Purpose: let a fitter set the speed of a small air gripper with a screwdriver. The part throttles air from a side duct into a 1.2 mm hole.

Depths from the body's outer face: the hole's mouth is at 8.5 mm, on your axis; the duct joins at 6 to 8 mm, in a 3.5 mm chamber. Your holder has an M2.5 x 0.35 thread from 1.6 mm outside the face to 1.0 mm deep, then a 2.6 mm bore to 5.1 mm. You are fitted from its inner end and must not be able to leave outwards. A lock nut 1.8 mm high sits on the holder. A 1.6 x 0.6 mm O-ring is to seal in the bore.

Normal setting is three turns open, passing 5.4 cm³/s at up to 0.6 MPa. It must also shut fully. 1,500 a year.

Fine control comes from a slim taper on a fine thread. The tip narrows from 1.5 to 0.7 mm at 10° a side, so each 0.35 mm turn changes its diameter at the seat by 0.12 mm. Three turns leave an opening of about 0.59 mm², where 5.4 cm³/s flows at 9 m/s.

Two 2.52 mm lands guide the needle in the holder's bore. They cannot pass the thread's core, which keeps the needle captive. The groove between them has a 1.65 mm root, leaving 0.475 mm for the 0.6 mm cord.

At the outer end a 0.5 mm slot, 0.7 mm deep, takes the screwdriver. With the needle shut, this end still stands 0.95 mm above the lock nut.

Brass cuts cleanly at these sizes. The bar's end is slotted first, the needle is then turned in two chuckings, and nickel plate finishes it.

The model, in FreeCAD:

```python
"""Needle. Origin: level with the body's outer face, as set; the slotted end stands on +z."""

from math import radians, tan

import FreeCAD as App
import Part
from FreeCAD import Vector

M2_5_FINE = (2.5, 0.35)
VALVE_DEPTH = 8.5
SEAT_D = 1.2
NEEDLE_TOP, NEEDLE_END_D, NEEDLE_END_L, SLOT_W, SLOT_DEPTH = 5.4, 2, 1.3, 0.5, 0.7
NEEDLE_THREAD_END, NEEDLE_LAND_AT = -1.2, -1.9
NEEDLE_LAND_D, NEEDLE_LAND = 2.52, 0.5  # too large for the thread's core, so the needle is captive
NEEDLE_GROOVE_AT, NEEDLE_GROOVE_W, NEEDLE_ROOT_D = NEEDLE_LAND_AT - NEEDLE_LAND, 0.9, 1.65
NEEDLE_STEM_D, NEEDLE_TIP_D, NEEDLE_TAPER = 1.5, 0.7, 10
NEEDLE_TURNS = 3  # open, as set
NEEDLE_LIFT = NEEDLE_TURNS * M2_5_FINE[1]


def half_section(*corners):
    """The outline of a round piece, from (diameter, z) corners."""
    points = [Vector(d / 2, 0, z) for d, z in corners]
    return Part.Face(Part.makePolygon(points + points[:1]))


def needle_taper():
    """The heights at which the needle's taper begins and ends."""
    at_seat, slope = NEEDLE_LIFT - VALVE_DEPTH, 2 * tan(radians(NEEDLE_TAPER))
    return at_seat + (NEEDLE_STEM_D - SEAT_D) / slope, at_seat - (SEAT_D - NEEDLE_TIP_D) / slope


d, thread_top, groove_end = M2_5_FINE[0], NEEDLE_TOP - NEEDLE_END_L, NEEDLE_GROOVE_AT - NEEDLE_GROOVE_W
taper_top, tip = needle_taper()
needle = half_section(
    (0, NEEDLE_TOP), (NEEDLE_END_D, NEEDLE_TOP), (NEEDLE_END_D, thread_top), (d, thread_top - (d - NEEDLE_END_D) / 2), (d, NEEDLE_THREAD_END),
    (NEEDLE_END_D, NEEDLE_THREAD_END), (NEEDLE_END_D, NEEDLE_LAND_AT), (NEEDLE_LAND_D, NEEDLE_LAND_AT), (NEEDLE_LAND_D, NEEDLE_GROOVE_AT),
    (NEEDLE_ROOT_D, NEEDLE_GROOVE_AT), (NEEDLE_ROOT_D, groove_end), (NEEDLE_LAND_D, groove_end), (NEEDLE_LAND_D, groove_end - NEEDLE_LAND),
    (NEEDLE_STEM_D, groove_end - NEEDLE_LAND), (NEEDLE_STEM_D, taper_top), (NEEDLE_TIP_D, tip), (0, tip),
).revolve(Vector(0, 0, 0), Vector(0, 0, 1), 360)
slot = Part.makeBox(SLOT_W, d, SLOT_DEPTH, Vector(-SLOT_W / 2, -d / 2, NEEDLE_TOP - SLOT_DEPTH))

result = needle.cut(slot)
Part.show(result)
```
